- Joins one supply core to the circuit cores, as the neutral or the earth bar of a 125 A distribution board.
- Supply core: 50 mm², about 9 mm thick, arriving square to the long side at mid length, from either side.
- Circuit cores: at least 15, up to 16 mm² (about 5 mm thick), all from one long side.
- All clamping is done from the front with hand tools.
- Seat: a flat insulating bed. Its boss for a 3.9 mm tapping screw lies 10 mm to the right of the bar's centre. A fence round the bar, with 0.25 mm of play and open to the cores, keeps a pull from turning it on that one screw.
- Room: 150 mm long, 15 mm wide, 45 mm to the front including screws.
- A supply core may be pulled with 190 N.
- Indoors, -25 to +50 °C.
- 100,000 a year, two to each board.

Seventeen circuit ways and a supply way fit in 140 mm. C360 brass conducts well enough and cuts freely, which matters with this many holes. The bar is sawn from drawn 11 x 18 mm stock, drilled and tapped, then tinned for steady contact.

The 50 mm² core sets the height: 2 mm of metal, a 10 mm hole and 6 mm of M8 thread. This way sits in the middle, so the current divides there. Its hole is countersunk at both mouths, as the core may come from either side.

Circuit holes are 5.5 mm at a 7 mm pitch, which leaves 1.5 mm between them, with M4 threads from the front. The section there is 198 - 60.5 - 23 = 114.5 mm², or 1.1 A/mm² with all 125 A from one side.

A 4.3 mm hole for the fixing screw takes the place of one circuit way beside the middle.

The model, in build123d:

```python
"""Terminal bar. Neutral or earth bar: a main way for 50 mm2 in the middle, where the current divides, and 17 ways for 16 mm2"""

from build123d import *

CLEAR_D = 4.3
BAR_L = 140
BAR_W = 11
BAR_H = 18
FIRST_WAY_X, WAY_PITCH, WAYS_A_SIDE = 10, 7, 9
MAIN_HOLE = 10
MAIN_Z = 7
MAIN_LEAD = 0.4
MAIN_M = 8
WAY_HOLE = 5.5
WAY_Z = 9.5
WAY_M = 4
BAR_SCREW_X = FIRST_WAY_X  # the fixing screw takes the place of one way, beside the main one
WAY_XS = sorted({side * (FIRST_WAY_X + i * WAY_PITCH) for side in (-1, 1) for i in range(WAYS_A_SIDE)} - {BAR_SCREW_X})
UP = (Align.CENTER, Align.CENTER, Align.MIN)

with BuildPart() as bar:
    Box(BAR_L, BAR_W, BAR_H, align=UP)
    for xs, z, hole, thread in (([0], MAIN_Z, MAIN_HOLE, MAIN_M), (WAY_XS, WAY_Z, WAY_HOLE, WAY_M)):
        with Locations([(x, 0, z) for x in xs]):
            Cylinder(hole / 2, BAR_W, rotation=(90, 0, 0), mode=Mode.SUBTRACT)
            Cylinder(thread / 2, BAR_H, align=UP, mode=Mode.SUBTRACT)
    chamfer(bar.edges().filter_by(GeomType.CIRCLE).group_by(SortBy.RADIUS)[-1], MAIN_LEAD)
    with Locations((BAR_SCREW_X, 0)):
        Hole(CLEAR_D / 2)

result = bar.part
```
